- Middle shaft of a two-stage gearmotor: takes torque from a first wheel and drives the output wheel at a third of its own speed.
- Positions run from the front bearing's front face.
- Bearings: 6202 (bore 15) at 0 to 11; 6003 (bore 17) at 45 to 55.
- Output wheel: 51 teeth, normal module 1.5, helix 13° left-handed, 22 wide, centred at 24, axes 52.34 apart.
- A loose ring, bore 17.1, at 55 to 58.5.
- First wheel: bore 15.00, at 58.5 to 73, keyway 5 wide. In a jam it brings 47 N m, 1,720 N across and 745 N along at 29.2 radius, centred at 66.5.
- Speed 1,200 r/min. 4,000 a year.

The 3:1 step calls for a 17-tooth pinion, only 22.4 mm across its roots. Bored out for a shaft and keyway it would have too little left under the teeth, so the teeth are hobbed on the shaft itself. That makes the whole piece 16MnCr5, turned, hobbed, case-hardened and ground on its journals. The pinion is 24 mm wide, 1 mm over the wheel at each side.

From a 21 mm neck the diameter falls to 17 and then 15 toward the rear, so bearing, ring and wheel slide on in turn. The wheel's seat is 15.04, a 0.04 mm press, with a 5 x 5 x 12 key and a groove for a retaining ring behind it.

The wheel overhangs its bearing, so the 15 mm step is the weak section. In a jam, 30 N m of bending and 47 N m of torsion give about 155 MPa there, before notch effects.

CAD program (CadQuery, mm):

```python
"""Countershaft. Z runs to the rear from the front bearing's front face.
Stations, the negative places below, are measured from the joint of gearbox and motor, 116 mm behind that face."""

from math import acos, atan, cos, degrees, pi, radians, sin, tan
import cadquery as cq

LEAD_IN = 0.5
SEAT_FIT = 0.01  # k5 under a bearing's inner ring
PRESS_FIT = 0.04
KEY_FIT = 0.03  # P9 key seats
PRESSURE_ANGLE, BACKLASH = 20, 0.06
MODULE_2 = 1.5
HELIX_2 = 13
PINION_2 = 17
WHEEL_1_W = 13
PINION_2_W = 24
MESH_1, MESH_2 = -49.5, -92  # stations of the middle of each stage
B6003 = (17, 35, 10)
B6202 = (15, 35, 11)
WEB_SHOULDER = -61  # the 6003 stops here
COUNTER_BEARING = -116
WHEEL_1_BORE = 15
COUNTER_NECK_D = 21
COUNTER_END, WHEEL_1_HUB = -40, 1.5
WHEEL_1_KEY = (5, 5, 12, 3)


def polar(r, angle):
    return r * cos(radians(angle)), r * sin(radians(angle))


def section(corners):
    """A half section (radius, z), ready to revolve about Z."""
    return cq.Workplane("XZ").polyline(corners).close()


COUNTER_BOSS = COUNTER_BEARING + B6202[2]


def pitch_radius(module, teeth, helix):
    return module * teeth / 2 / cos(radians(helix))


def tooth_outline(module, teeth, helix):
    """The transverse section of an involute gear, with a tooth on +X."""
    r = pitch_radius(module, teeth, helix)
    alpha = atan(tan(radians(PRESSURE_ANGLE)) / cos(radians(helix)))
    base, root, tip = r * cos(alpha), r - 1.25 * module, r + module
    form = max(base, root + 0.35 * module)

    def half(radius):
        roll = acos(base / radius)
        return degrees(pi / 2 / teeth - BACKLASH / 2 / r + tan(alpha) - alpha - tan(roll) + roll)

    flank = [(radius, half(radius)) for radius in (form + (tip - form) * (k / 5) ** 1.5 for k in range(6))]
    foot = min(flank[0][1] + degrees(0.25 * module / root), 170 / teeth)
    knee = (root + 0.12 * module, flank[0][1] + (foot - flank[0][1]) * 0.3)
    flank = [(root, foot), knee, *flank]
    sketch = cq.Workplane("XY").moveTo(*polar(root, -foot))
    for k in range(teeth):
        middle = k * 360 / teeth
        rising, falling = ([polar(radius, middle + side * angle) for radius, angle in flank] for side in (-1, 1))
        sketch = (
            sketch.spline(rising[1:], includeCurrent=True)
            .threePointArc(polar(tip, middle), falling[-1])
            .spline(falling[-2::-1], includeCurrent=True)
            .threePointArc(polar(root, middle + 180 / teeth), polar(root, middle + 360 / teeth - foot))
        )
    return sketch.close()


def toothed_rim(module, teeth, helix, width):
    """Helical teeth from z = 0 to width, right-handed if helix is positive; a tooth stands on +X at half width."""
    twist = degrees(width * tan(radians(helix)) / pitch_radius(module, teeth, helix))
    rim = tooth_outline(module, teeth, helix).twistExtrude(width, twist)
    return rim.rotate((0, 0, 0), (0, 0, 1), -twist / 2)


def key_seat(key, d, middle, tight=KEY_FIT):
    """The outline of a key's pocket, on its floor, on the +X side of a shaft of diameter d."""
    width, _, length, depth = key
    floor = cq.Plane(origin=(d / 2 - depth, 0, middle), xDir=(0, 0, 1), normal=(1, 0, 0))
    return cq.Workplane(floor).slot2D(length, width - tight)


def stepped(steps):
    """The outline (radius, z) of a shaft from its steps (diameter, end), with a lead-in wherever a step ends free."""
    corners, z = [], 0
    for k, (d, end) in enumerate(steps):
        before, after = steps[k - 1][0] if k else 0, steps[k + 1][0] if k + 1 < len(steps) else 0
        corners += [(d / 2 - LEAD_IN, z), (d / 2, z + LEAD_IN)] if d > before + 1.5 else [(d / 2, z)]
        corners += [(d / 2, end - LEAD_IN), (d / 2 - LEAD_IN, end)] if d > after + 1.5 else [(d / 2, end)]
        z = end
    return corners


def shaft_section(steps):
    return section([(0, 0), *stepped(steps), (0, steps[-1][1])])


def ring_groove(groove):
    d, start, end = groove
    return section([(d / 2, start), (d / 2 + 3, start), (d / 2 + 3, end), (d / 2, end)])


WHEEL_1_AT = MESH_1 - WHEEL_1_W / 2 - WHEEL_1_HUB
WHEEL_1_L = WHEEL_1_W + WHEEL_1_HUB
PINION_2_AT = MESH_2 - PINION_2_W / 2 - COUNTER_BEARING
COUNTER_STEPS = [(d, end - COUNTER_BEARING) for d, end in (
    (B6202[0] + SEAT_FIT, COUNTER_BOSS), (COUNTER_NECK_D, WEB_SHOULDER - B6003[2]), (B6003[0] + SEAT_FIT, WHEEL_1_AT - 0.5), (WHEEL_1_BORE + PRESS_FIT, COUNTER_END),
)]
COUNTER_KEY = (WHEEL_1_KEY, WHEEL_1_BORE, WHEEL_1_AT + WHEEL_1_L / 2 - COUNTER_BEARING)
WHEEL_1_RING = (14.3, WHEEL_1_AT + WHEEL_1_L - COUNTER_BEARING, WHEEL_1_AT + WHEEL_1_L - COUNTER_BEARING + 1.1)  # DIN 471 groove

shaft = (
    shaft_section(COUNTER_STEPS).revolve(360, (0, 0, 0), (0, 1, 0))
    .union(toothed_rim(MODULE_2, PINION_2, HELIX_2, PINION_2_W).translate((0, 0, PINION_2_AT)))
    .cut(ring_groove(WHEEL_1_RING).revolve(360, (0, 0, 0), (0, 1, 0)))
    .cut(key_seat(*COUNTER_KEY).extrude(5))
)

result = shaft
```
